This shaft carries a bevel wheel at one end and a belt pulley at the other, inside a greased gearhead. Stations x run from the gear apex toward the pulley.

- Wheel: bore 9 mm, x 6 to 14.5, driven by a 2 × 2 × 6 mm key. A disc and M4×10 screw, seated at x 3.5, clamp it.
- Inner bearing: 12 × 21 × 5 mm, from x 14.5. It goes on with the wheel, on the bench.
- Outer bearing: 12 × 24 × 6 mm, from x 53.5, already in the housing when the shaft is pushed through. A 0.5 mm shim lies on its inner side.
- Seal sleeve: bore 12 mm, x 59.5 to 67.
- Pulley: x 67 to 71.5, bore 12 mm with a flat 5 mm off centre. An M8 screw reaches 9 mm in from x 71.5.
- Housing bore between the bearings: at least 21 mm.
- Loads: 150 N belt pull at x 74.2, 1.8 N m peak with 170 N on the wheel's teeth at x 5.4, 3,250 rpm.
- 2,000 a year.

Two stacks have to be clamped from opposite ends, so I leave a 14.5 mm body between the bearings and let each stack bear on one of its shoulders. The shaft stops 0.5 mm short of the faces where wheel and pulley are clamped, so the screws pull on the parts and not on the shaft's ends.

The inner bearing's seat is 12.01 mm, a light press. The outer end is 11.99 mm, so that it slides through a bearing already in place. The 9 mm wheel seat runs 0.3 mm into the inner bearing, which lets the wheel press on the ring before it meets the step.

At the outer bearing, 150 N × 17.7 mm on 12 mm gives about 16 MPa in bending; on the 9 mm wheel seat, 170 N × 9.4 mm gives about 23 MPa. Strength is no issue; the seats need accuracy. I turn it from heat-treated 42CrMo4, mill keyseat and flat, and grind the seats between centres.

Plain tapped holes would give the centres no true seat, so each has a 60° countersink, 5 mm across at the M4 and 9 mm across at the M8. That leaves 1 mm of cone outside the thread, and the screws still reach at least 6 mm past it. The larger one stops 0.5 mm short of the flat.

The shim has only 0.03 mm of room round the 11.99 mm seat, so in a sharp corner at x 53 the radius that a grinding wheel leaves would hold the shim off its shoulder. A relief under the shim, 0.5 mm wide and 0.2 mm deep, lets the wheel run out. The shim can lie 0.23 mm off centre there, but is still clamped all round. On the relief's 11.59 mm the belt's full 150 N × 17.7 mm would give about 17 MPa, and even three times that, for the notch, is little for this steel.

The model, in CadQuery:

```python
"""Output shaft. z = 0 is its wheel end, at x 6.5 in the brief; z runs toward the pulley."""

import cadquery as cq

EDGE, LEAD_IN = 0.3, 0.5
BEARING_FIT = 0.01
INNER_BEARING_AT = 14.5
OUTER_BEARING_AT = 53.5
INNER_BEARING = (12, 21, 5)
OUTER_BEARING = (12, 24, 6)
WHEEL_SHIM = (12.05, 15, 0.5)
KEY_W = 2
KEY_L = 6
KEYSEAT_DEPTH = 1.2
WHEEL_BORE = 9
WHEEL_FLOOR = 6
WHEEL_END = INNER_BEARING_AT
SHAFT_D, SHAFT_BODY_D, SHAFT_END, SHAFT_TIP, FLAT_R, END_THREAD_L = OUTER_BEARING[0], 14.5, WHEEL_FLOOR + 0.5, 71, 5, 10
PULLEY_SCREW = (8, 9)
PULLEY_THREAD_L = 10.5
WEB_AT = 67
M4_CENTRE_D, M8_CENTRE_D = 5, 9   # countersinks for the grinding centres
RELIEF_W, RELIEF_D = 0.5, SHAFT_D - BEARING_FIT - 2 * 0.2   # under the shim, where the grinding wheel runs out

PITCH = {2.5: 0.45, 3: 0.5, 4: 0.7, 8: 1.25}


def drill_depth(d, length):
    return length + 2 * PITCH[d]


def tapped_hole(d, length, centre_d):
    """A blind tapped hole with a countersink of 60 degrees, centre_d across, downward from z = 0."""
    drill_d, depth = d - PITCH[d], drill_depth(d, length)
    return (
        cq.Workplane("XZ")
        .polyline([
            (0, 0), (centre_d / 2, 0), (d / 2, -(centre_d - d) / 2 * 3**0.5),
            (d / 2, -length), (drill_d / 2, -length),
            (drill_d / 2, -depth), (0, -depth - 0.3 * drill_d),
        ])
        .close()
        .revolve(360, (0, 0, 0), (0, 1, 0))
    )


def turned(d, start, end):
    """A plain length of the shaft between two stations of the brief."""
    return cq.Workplane("XY", origin=(0, 0, start - SHAFT_END)).circle(d / 2).extrude(end - start)


BODY_FROM, BODY_TO = INNER_BEARING_AT + INNER_BEARING[2], OUTER_BEARING_AT - WHEEL_SHIM[2]
WHEEL_KEY_AT, FLAT_AT = (SHAFT_END + WHEEL_END) / 2, WEB_AT - 0.5

wheel_seat = turned(WHEEL_BORE - BEARING_FIT, SHAFT_END, INNER_BEARING_AT + 0.3).faces("<Z").edges().chamfer(EDGE)
inner_seat = turned(SHAFT_D + BEARING_FIT, INNER_BEARING_AT + 0.3, BODY_FROM).faces("<Z").edges().chamfer(EDGE)
body = turned(SHAFT_BODY_D, BODY_FROM, BODY_TO).edges("%CIRCLE").chamfer(0.2)
relief = turned(RELIEF_D, BODY_TO, BODY_TO + RELIEF_W)
outer_seat = turned(SHAFT_D - BEARING_FIT, BODY_TO + RELIEF_W, SHAFT_TIP).faces(">Z").edges().chamfer(LEAD_IN)

pulley_hole = tapped_hole(PULLEY_SCREW[0], PULLEY_THREAD_L, M8_CENTRE_D).translate((0, 0, SHAFT_TIP - SHAFT_END))
end_hole = tapped_hole(4, END_THREAD_L, M4_CENTRE_D).rotate((0, 0, 0), (1, 0, 0), 180)

# A closed keyseat on the +x side of the shaft
keyseat = (
    cq.Workplane("YZ", origin=(WHEEL_BORE / 2 - KEYSEAT_DEPTH, 0, WHEEL_KEY_AT - SHAFT_END))
    .slot2D(KEY_L, KEY_W, 90)
    .extrude(KEY_W)
)
flat = (
    cq.Workplane("XY", origin=(FLAT_R, 0, FLAT_AT - SHAFT_END))
    .box(SHAFT_D, SHAFT_D, SHAFT_D, centered=(False, True, False))
)

result = (
    wheel_seat
    .union(inner_seat)
    .union(body)
    .union(relief)
    .union(outer_seat)
    .cut(pulley_hole)
    .cut(end_hole)
    .cut(keyseat)
    .cut(flat)
)
```
